- Closes the rear of a robot's base and carries all its connections. Fitters take it off to change a belt.
- Datum: plate centre, seen from outside, x right, y up; mm.
- Base: milled face with a window 114 x 106, which the casting's draft opens to 108.8 high at x 0; M4 threads at x ±63, y 0 and ±57.
- Sockets: M32 at (-33, 27), M40 at (27, 25). Battery holder: M32 at (-36, -28). Each has a flat on its left, 0.7 deep, and must not turn when its nut is tightened.
- Air inlets: M14 at (-5, -41) and (17, -41).
- Earth stud M4 at (-14, 0), clinched.
- Circuit board: clinched standoffs, 4.2 mm holes at (13, -16) and (49, -16).
- Loads: plugging, and a tug on a lead. Sanding dust outside.
- 400 a year.

Every feature is a hole through a flat panel, so it is laser cut from sheet with no tooling. 5052 in 2 mm is stiff enough over the 114 mm window, takes clinched studs, and carries the earth connection.

The panel is 138 x 126 mm with 5 mm corners, which covers the window by 8.6 mm or more all round for sealing. Six 4.5 mm holes take the M4 screws.

The three large holes are 0.3 mm over their threads, and each has a flat on the left. The flat holds the part while its nut is turned, so no second spanner is needed. The air inlets get plain 14.3 mm holes. The stud and standoff holes are drilled after cutting, since clinched parts need a closer hole than a laser leaves.

The model, in build123d:

```python
"""Connector plate."""

import math
from collections import namedtuple
from build123d import *

X = Vector(1, 0, 0)
Y = Vector(0, 1, 0)
LEAD_IN = 0.5  # chamfer on seats and pilots
PITCH = {2: 0.4, 2.5: 0.45, 3: 0.5, 4: 0.7, 5: 0.8, 6: 1, 8: 1.25, 10: 1.5, 12: 1.75}
CORE = {2: 1.6, 2.5: 2.05, 3: 2.5, 4: 3.3, 5: 4.2, 6: 5, 8: 6.8, 10: 8.5, 12: 10.2}  # tap drills
CLEAR = {2: 2.4, 2.5: 2.9, 3: 3.4, 4: 4.5, 5: 5.5, 12: 13.5}
POINT = 140  # drill point, degrees
BOX_X, BOX_HALF, BOX_Z = -132, 70, (24, 156)  # connector box
SHEET = 2  # cover plates


def on(at, way):
    """A place at a point, with its Z along way."""
    return Plane(at, x_dir=Y if abs(way.X) > 0.9 else X, z_dir=way).location


def flip(place):
    return place * Rot(180, 0, 0)


def turned(profile, place=Location()):
    """A solid of revolution about Z from points (radius, z)."""
    return Solid.revolve(Face(Wire.make_polygon([(r, 0, z) for r, z in profile])), 360, Axis.Z).moved(place)


def rod(d, z0, z1, place=Location()):
    return Solid.make_cylinder(d / 2, z1 - z0, Plane.XY.offset(z0)).moved(place)


def block(x0, x1, y0, y1, z0, z1):
    return Solid.make_box(abs(x1 - x0), abs(y1 - y0), abs(z1 - z0), Plane((min(x0, x1), min(y0, y1), min(z0, z1))))


Holes = namedtuple("Holes", "name places d depth kind", defaults=["plain"])  # kind: plain, tapped, reamed or flat
Seat = namedtuple("Seat", "name place d depth fit", defaults=[True])
BackFace = namedtuple("BackFace", "name place d depth bore")  # a face behind a wall, reached through the bore
Notch = namedtuple("Notch", "name place d depth")  # a slot from its place out through the rim, along X
OVER = 3  # a seat's cut starts this far outside the mouth
BACK_FACE, NOTCH_RUN = 5, 8  # height of a back face's cut; length of a notch's


def drill_depth(holes):
    return holes.depth + {"tapped": 2 * PITCH.get(holes.d, 0), "reamed": 1}.get(holes.kind, 0)


def cutter(feature):
    """What a feature takes away, at the origin."""
    r, deep = feature.d / 2, feature.depth
    if isinstance(feature, BackFace):
        return rod(feature.d, -deep - BACK_FACE, -deep)
    if isinstance(feature, Notch):
        return rod(feature.d, -deep, 0.5) + block(0, NOTCH_RUN, -r, r, -deep, 0.5)
    if isinstance(feature, Seat):
        lead = LEAD_IN if feature.fit else 0
        return turned([(0, OVER), (r + lead, OVER), *([(r + lead, 0), (r, -lead)] if lead else []), (r, -deep), (0, -deep)])
    core, full = {"tapped": CORE.get(feature.d), "reamed": feature.d - 0.2}.get(feature.kind, feature.d) / 2, drill_depth(feature)
    point = 0 if feature.kind == "flat" else core / math.tan(math.radians(POINT / 2))
    return turned([(0, 0.5), (r, 0.5), (r, -deep), *([(core, -deep), (core, -full)] if core < r else []), (0, -full - point)])


def machine(features):
    """Takes the features off the piece that is being built."""
    for feature in features:
        tool = cutter(feature)
        add([tool.moved(p) for p in (feature.places if isinstance(feature, Holes) else [feature.place])], mode=Mode.SUBTRACT)


BOX_SCREWS = [on((BOX_X, y, z), -X) for y in (-BOX_HALF + 7, BOX_HALF - 7) for z in (BOX_Z[0] + 9, sum(BOX_Z) / 2, BOX_Z[1] - 9)]


def panel(length, width, r, t, holes, sockets=()):
    """A flat plate with round corners; holes: (diameter, places); sockets: (thread, place), each in a hole with a flat, so that it cannot turn."""
    with BuildPart() as plate:
        with BuildSketch():
            RectangleRounded(length, width, r) if 2 * r < width else Circle(r)
            for d, places in holes:
                with Locations(*places):
                    Circle(d / 2, mode=Mode.SUBTRACT)
            for m, (x, y) in sockets:
                with Locations((x, y)):
                    Circle(m / 2 + 0.15, mode=Mode.SUBTRACT)
                with Locations((x - m / 2 + SOCKET_FLAT - 0.15, y)):
                    Rectangle(SOCKET_FLAT + 1, m / 2, align=(Align.MAX, Align.CENTER))
        extrude(amount=t)
    return plate.part


def seen_from(frame, places):
    return [tuple((frame.inverse() * p).position)[:2] for p in places]


PANEL_AT = on((BOX_X, 0, sum(BOX_Z) / 2), -X) * Rot(0, 0, 180)
SOCKETS, SOCKET_THREADS, SOCKET_FLAT = [(-33, 27), (27, 25)], (32, 40), 0.7  # on the connector plate; two sizes, so that the cabinet's leads cannot be crossed
AIR_INLETS = [(-5, -41), (17, -41)]
UNION_THREAD = 14
BOARD_SPOT = (31, -16)
BOARD_HOLES = [(-18, 0), (18, 0)]
BATTERY_SPOT = (-36, -28)
EARTH = (-14, 0)


def shifted(spot, spots):
    return [(spot[0] + x, spot[1] + y) for x, y in spots]


def connector_blank():
    return panel(2 * BOX_HALF - 2, BOX_Z[1] - BOX_Z[0] - 6, 5, SHEET, [
        (CLEAR[4], seen_from(PANEL_AT, BOX_SCREWS)), (UNION_THREAD + 0.3, AIR_INLETS)], [*zip(SOCKET_THREADS, SOCKETS), (SOCKET_THREADS[0], BATTERY_SPOT)])


def connector_features():
    return [Holes("earth stud", [flip(Pos(*EARTH, 0))], 4, SHEET + 0.3),
            Holes("clinch standoffs", [flip(Pos(*p, 0)) for p in shifted(BOARD_SPOT, BOARD_HOLES)], 4.2, SHEET + 0.3)]


blank = connector_blank()
features = connector_features()

with BuildPart() as piece:
    add(blank)
    machine(features)

result = piece.part
```
